- Connects one end of a row of AA cells in a toy to a soldered lead. One copy meets a plus pip; the other carries a soldered coil spring, 4.8 mm outside, of 0.45 mm wire.
- Datum: the cell's axis, where it meets the bay's end wall.
- The bay's floor is 7.4 mm below the axis and 1.5 mm thick. It may be pierced; leads arrive behind it.
- Two upright guides on the end wall form slots 0.7 mm deep and 12.5 mm apart, behind lips 0.9 mm thick. The opening between the lips is 9.8 mm.
- A plus pip stands at least 1 mm proud. A cell put in backwards must make no contact on the plus side.
- Current: 1.2 A for long, 1.75 A for a moment.
- It must stay put when cells are changed, and resist tarnish.
- 240,000 a year.

At 240,000 a year a flat strip part from a die is the natural choice: 0.3 mm mild steel, nickel-plated so that it solders and stays bright. The plate is 12 mm wide and slips into the slots from above.

In its middle is a dimple 0.8 mm high. Its tip ends about 0.5 mm behind the face of the lips, so a 1 mm pip reaches it while the flat end of a reversed cell stops on the lips. The dimple's foot is 3.8 mm across and the spring's inside 3.9 mm, so on the other copy it centres the spring for soldering.

Two tags, 2.4 mm wide, pass through the floor and are bent over behind it. They lock the plate without any other piece, and the lead is soldered to one of them. The bend has an inner radius of 0.3 mm, equal to the thickness, which soft steel takes without cracking.

The part in OpenSCAD (millimetres):

```openscad
// End contact.

$fn = 96;
eps = 0.01;

BAY_FLOOR = 18.6;
BAY_WALL = 1.5;
CELL_Y = 26;
CONTACT_T = 0.3;
CONTACT_W = 12;
CONTACT_TOP = 5;
DIMPLE_D = 2.2;
DIMPLE_H = 0.8;
CONTACT_FOOT = BAY_FLOOR - CELL_Y;
// two tags of each plate pass the bay's floor, and are bent over behind it
TAG_W = 2.4;
TAG_INSET = 2.8;
TAG_R = 0.3;
TAG_HOOK = 2.4;
TAG_ROOT = BAY_WALL - 0.1;

TOP_R = 1.5;
END_R = 0.5;
NOTCH_R = 0.15;
BEND_STEPS = 24;

half = CONTACT_W / 2;
root = CONTACT_FOOT - TAG_ROOT;
tag_stations = [-(half - TAG_INSET), half - TAG_INSET];

function bend(r, a) = [root + r * cos(a), -TAG_R + r * sin(a)];

// The plate with the straight part of its tags, which point to -y.
module contact_flat() {
    offset(r = -NOTCH_R) offset(delta = NOTCH_R) {
        hull()
            for (s = [-1, 1]) {
                translate([s * (half - TOP_R), CONTACT_TOP - TOP_R]) circle(TOP_R);
                translate([s * (half - END_R), CONTACT_FOOT + END_R]) circle(END_R);
            }
        for (x = tag_stations)
            translate([x - TAG_W / 2, root]) square([TAG_W, TAG_ROOT + 1]);
    }
}

// A 45 degree cone standing on z = 0, carried on below it by eps.
module dimple() {
    translate([0, 0, -eps])
        cylinder(h = DIMPLE_H + eps, r1 = DIMPLE_D / 2 + DIMPLE_H + eps, r2 = DIMPLE_D / 2);
}

// The bend and the hook, seen along x.
module hook_side() {
    tip = -TAG_R - TAG_HOOK;
    polygon(concat(
        [[root + 0.2, CONTACT_T], [root, CONTACT_T]],
        [for (i = [1 : BEND_STEPS]) bend(TAG_R + CONTACT_T, 90 + 90 * i / BEND_STEPS)],
        [[root - TAG_R - CONTACT_T, tip], [root - TAG_R, tip]],
        [for (i = [BEND_STEPS : -1 : 1]) bend(TAG_R, 90 + 90 * i / BEND_STEPS)],
        [[root, 0], [root + 0.2, 0]]
    ));
}

// The hook's width and its rounded end, seen along y.
module hook_front() {
    hull() {
        for (s = [-1, 1])
            translate([s * (TAG_W / 2 - END_R), -TAG_R - TAG_HOOK + END_R]) circle(END_R);
        translate([-TAG_W / 2, 0]) square([TAG_W, 1]);
    }
}

module hook() {
    intersection() {
        translate([-TAG_W, 0, 0])
            rotate([90, 0, 90]) linear_extrude(2 * TAG_W) hook_side();
        translate([0, root + 1, 0])
            rotate([90, 0, 0]) linear_extrude(2) hook_front();
    }
}

difference() {
    union() {
        linear_extrude(CONTACT_T) contact_flat();
        translate([0, 0, CONTACT_T]) dimple();
        for (x = tag_stations)
            translate([x, 0, 0]) hook();
    }
    dimple();
}
```
